A magnetic encoder ring has to turn with a motor shaft at 4,140 rpm, and its distance to the sensor is set at assembly. This part carries the ring. Zero is the shaft's rear end; plus is rearward.

- Shaft: 16.96 mm across, with two flats 15.6 mm apart, at 90 and 270°.
- Magnet ring: 43 × 31 × 1 mm, glued on; its rear face belongs at +5.7 mm, 0.5 mm from the sensor.
- A second carrier, 28 mm across, turns slowly inside the same space from +1.1 mm. Its two locking screws, 90° apart at +2.9 mm, must be reached from outside.
- Ahead: a brake hub ends at -4.4 mm. A fixed plate with a 35 mm bore ends at -2.6 mm, and its screw heads, 22.25 mm from the axis, at -0.1 mm.
- Leads pass 25 mm from the axis.
- Position must be adjustable along the shaft, then locked.
- 1,000 a year.

The magnet ring must run true and at the right height, so bore, ring seat and pilot are turned in one chucking. The material is 6061-T6, which does not disturb the magnet's field.

The carrier slides on the shaft with a 16.98 mm bore. Two M2 set screws, 90° apart, lock it; one bears on a flat, so it cannot slip round. They sit in a 32 mm hub that reaches forward into the fixed plate's bore with 1.5 mm to spare.

Behind the hub the body widens to 43 mm under the magnet ring, passing the screw heads by 0.75 mm. A 1 mm pilot of 30.96 mm centres the ring for gluing.

The inside is a cup, 29.2 mm across, so the second carrier can nest in it with 0.6 mm all round. Four radial holes of 2.2 mm lead a key to that carrier's screws. With four, a hole comes into line every quarter turn.

The radial holes are drilled in a jig. The part is left bare, as anodising would take up some of the bore's 0.02 mm of play.

CAD program (build123d, mm):

```python
"""Motor ring carrier. z runs rearward, as in the brief, but the shaft's rear end, the brief's zero, is at z = 78.4."""

import math
from build123d import *

EDGE = 0.3
SLIP_PLAY = 0.02
GLUE_PLAY = 0.04


def around(count, first=0):
    return [first + k * 360 / count for k in range(count)]


REAR_BEARING = (17, 26, 5, 54.5)  # 6803
SHAFT_TAIL_D = REAR_BEARING[0] - 2 * SLIP_PLAY
SEAT_END_Z = 72.5
PILLAR_L = 13
ENCODER_BOARD_Z = SEAT_END_Z + PILLAR_L
MOTOR_RING = (31, 43)
MAGNET_RING_T = 1
SENSOR_H = 0.9
MOTOR_SENSOR_GAP = 0.5
MOTOR_CARRIER_Z, MOTOR_CARRIER_HUB_D, MOTOR_CARRIER_RIM_Z, MOTOR_CARRIER_FLOOR_Z, MOTOR_CARRIER_CUP_D = 74.7, 32, 78.2, 78.8, 29.2
OUTPUT_CARRIER_Z = 79.5
CARRIER_SCREW_ANGLES = [90, 180]
MOTOR_CARRIER_SCREW_Z = 76.9
CARRIER_ACCESS_ANGLES, CARRIER_ACCESS_D = around(4), 2.2  # through the motor's carrier to the screws of the output's
MAGNET_RING_END_Z = ENCODER_BOARD_Z - SENSOR_H - MOTOR_SENSOR_GAP
MAGNET_RING_Z = MAGNET_RING_END_Z - MAGNET_RING_T
OUTPUT_CARRIER_SCREW_Z = (OUTPUT_CARRIER_Z + MAGNET_RING_Z) / 2


def profile(*corners):
    """A closed turned profile as (diameter, z) points. A third number chamfers that corner."""
    points = []
    for k, (d, z, *size) in enumerate(corners):
        if not size:
            points.append((d, z))
            continue
        for other in (corners[k - 1], corners[(k + 1) % len(corners)]):
            share = size[0] / math.hypot((other[0] - d) / 2, other[1] - z)
            points.append((d + (other[0] - d) * share, z + (other[1] - z) * share))
    return points


MOTOR_CARRIER = profile(
    (SHAFT_TAIL_D + SLIP_PLAY, MOTOR_CARRIER_Z, EDGE), (MOTOR_CARRIER_HUB_D, MOTOR_CARRIER_Z, EDGE), (MOTOR_CARRIER_HUB_D, MOTOR_CARRIER_RIM_Z),
    (MOTOR_RING[1], MOTOR_CARRIER_RIM_Z, EDGE), (MOTOR_RING[1], MAGNET_RING_Z), (MOTOR_RING[0] - GLUE_PLAY, MAGNET_RING_Z),
    (MOTOR_RING[0] - GLUE_PLAY, MAGNET_RING_END_Z, EDGE), (MOTOR_CARRIER_CUP_D, MAGNET_RING_END_Z),
    (MOTOR_CARRIER_CUP_D, MOTOR_CARRIER_FLOOR_Z), (SHAFT_TAIL_D + SLIP_PLAY, MOTOR_CARRIER_FLOOR_Z))


def section(points):
    with BuildSketch(Plane.XZ) as half:
        Polygon(*[(d / 2, z) for d, z in points], align=None)
    return half.sketch


def from_rear(r, angles, z):
    """Places on a bolt circle that look to the rear."""
    return [Rot(0, 0, a) * Pos(r, 0, z) for a in angles]


def from_outside(d, angles, z):
    return [place * Rot(0, 90, 0) for place in from_rear(d / 2, angles, z)]


with BuildPart() as carrier:
    revolve(section(MOTOR_CARRIER), Axis.Z)
    with Locations(*from_outside(MOTOR_CARRIER_HUB_D, CARRIER_SCREW_ANGLES, MOTOR_CARRIER_SCREW_Z)):  # M2 into the bore
        Hole(2 / 2, MOTOR_CARRIER_HUB_D / 2)
    with Locations(*from_outside(MOTOR_RING[1], CARRIER_ACCESS_ANGLES, OUTPUT_CARRIER_SCREW_Z)):
        Hole(CARRIER_ACCESS_D / 2, MOTOR_RING[0] / 2)

result = carrier.part
```
